- Joins a laser scanning head's bracket to a robot's tool flange.
- Datum: the flange's centre and face; z up, y across.
- Flange: 125 mm across, six M8 threads on a 100 mm circle, the first at y +50. An 8 mm dowel stands out 8 mm at z +50. A centre bore, 63 mm wide and 8 mm deep, is free.
- Below is a shelf, 150 mm wide, with its top at z −166. It has screw holes for M6 at y ±20 and ±55, 6 mm ahead of the flange face.
- In front, a 12 mm upright web stands on the centre line, with M6 threads at z 0, −80 and −130.
- About 20 kg hangs from it, centred some 180 mm ahead.
- The head must return to the same place after removal.
- 400 a year.

The hanging weight gives 20 × 9.81 × 0.18 = 35 Nm, light work for six M8 screws. The plate's shape follows from what it joins: 150 mm wide like the shelf, and 228 mm high, from the shelf up to z +62, level with the flange's rim.

It is laser cut from 12 mm 6061-T6, which keeps payload for the tool. The thickness comes from the lower edge, where four M6 threads, 15 mm deep, take the shelf's screws. They leave 3 mm of metal on either side.

One pin fixes only one point. With the pin alone, the plate can still turn 0.3 degrees either way in its 9 mm screw holes, which shifts the shelf 1.1 mm sideways, so the head needs realigning. The plate's back therefore has a ring-shaped groove round the centre, 63 H7 outside, 40 mm inside and 4 mm deep. A ring of the same aluminium, 10 mm high, 63 g6 outside and 41 mm inside, is bonded into it and stands 6 mm into the flange's bore. It is a turned piece of its own, not drawn here. The ring centres the plate, and the pin keeps it from turning. The pin's hole is an upright slot, 8 F7 wide and 10 mm high, milled in one set-up with the groove: a round hole would fix the height a second time, and could jam.

The play that is left, 0.03 mm either way at the ring in an H7 bore and 0.01 mm at the pin, shifts the shelf by 0.03 + 0.04 × 166 / 50 = 0.16 mm at most. To take that up too, the plate is turned clockwise against the pin each time while its screws are tightened. So the head returns to the same place.

Three 6.6 mm holes on the centre line hold the web from behind. The screw at z 0 would foul the flange, but its 6 mm head disappears into the free 63 mm bore, inside the ring. The other two lie below the flange's rim.

The part in FreeCAD (millimetres):

```python
"""Flange plate. The origin is the centre of the flange's face, as in the brief, but here x runs across (the brief's y), y up (the brief's z) and z ahead."""

from math import cos, radians, sin

import FreeCAD as App
import Part
from FreeCAD import Vector

X, Y, Z = Vector(1, 0, 0), Vector(0, 1, 0), Vector(0, 0, 1)
PITCH = {3: 0.5, 4: 0.7, 5: 0.8, 6: 1, 8: 1.25, 10: 1.5, 12: 1.75, 16: 2, 20: 2.5}  # ISO 261 coarse
CLEAR = {3: 3.4, 4: 4.5, 5: 5.5, 6: 6.6, 8: 9, 10: 11, 12: 13.5, 16: 17.5, 20: 22}  # ISO 273 medium


def polar(radius, angle):
    return radius * cos(radians(angle)), radius * sin(radians(angle))


def ring(circle, count, start=0):
    """Points evenly spaced on a pitch circle of that diameter."""
    return tuple(polar(circle / 2, start + 360 * k / count) for k in range(count))


def tap(origin, direction, d, depth, runout=3):
    """A blind tapped hole. runout: how many pitches the drill goes past the thread."""
    thread = Part.makeCylinder(d / 2, depth, origin, direction)
    pilot = Part.makeCylinder((d - PITCH[d]) / 2, depth + runout * PITCH[d], origin, direction)
    return thread.fuse(pilot)


FLANGE_THREADS = ring(100, 6)
FLANGE_DOWEL, FLANGE_DOWEL_D = (0, 50), 8
BRACKET_T, BRACKET_W, BRACKET_TOP, SHELF_Z = 12, 150, 62, -166
GUSSET_SCREW_ZS = (-130, -80, 0)
SHELF_SCREW_YS = (-55, -20, 20, 55)
GROOVE_OUTER, GROOVE_INNER, GROOVE_DEPTH = 63, 40, 4  # in the back, for the bonded ring that enters the flange's bore
PIN_SLOT_H = 10  # the pin's slot stands upright, so that the pin only keeps the plate from turning


def rounded_plate(radius):
    plate = Part.makeBox(BRACKET_W, BRACKET_TOP - SHELF_Z, BRACKET_T, Vector(-BRACKET_W / 2, SHELF_Z, 0))
    corners = [e for e in plate.Edges if e.BoundBox.ZLength > BRACKET_T / 2]
    return plate.makeFillet(radius, corners)


def pin_slot():
    """The pin's slot, which is milled to size together with the groove."""
    x, y = FLANGE_DOWEL
    r = FLANGE_DOWEL_D / 2
    h = PIN_SLOT_H / 2 - r  # from the slot's centre to the centres of its ends
    a, b = Vector(x + r, y - h, 0), Vector(x + r, y + h, 0)
    c, d = Vector(x - r, y + h, 0), Vector(x - r, y - h, 0)
    outline = Part.Wire([
        Part.LineSegment(a, b).toShape(),
        Part.Arc(b, Vector(x, y + h + r, 0), c).toShape(),
        Part.LineSegment(c, d).toShape(),
        Part.Arc(d, Vector(x, y - h - r, 0), a).toShape(),
    ])
    outline.translate(Z * -1)
    return Part.Face(outline).extrude(Z * (BRACKET_T + 2))


def clearance(x, y, d):
    return Part.makeCylinder(CLEAR[d] / 2, BRACKET_T + 2, Vector(x, y, -1))


holes = [clearance(x, y, 8) for x, y in FLANGE_THREADS]
holes += [clearance(0, y, 6) for y in GUSSET_SCREW_ZS]
holes += [tap(Vector(x, SHELF_Z, BRACKET_T / 2), Y, 6, 15) for x in SHELF_SCREW_YS]

centring_groove = Part.makeCylinder(GROOVE_OUTER / 2, GROOVE_DEPTH).cut(
    Part.makeCylinder(GROOVE_INNER / 2, GROOVE_DEPTH))

result = rounded_plate(2).cut([pin_slot(), *holes, centring_groove])
Part.show(result)
```
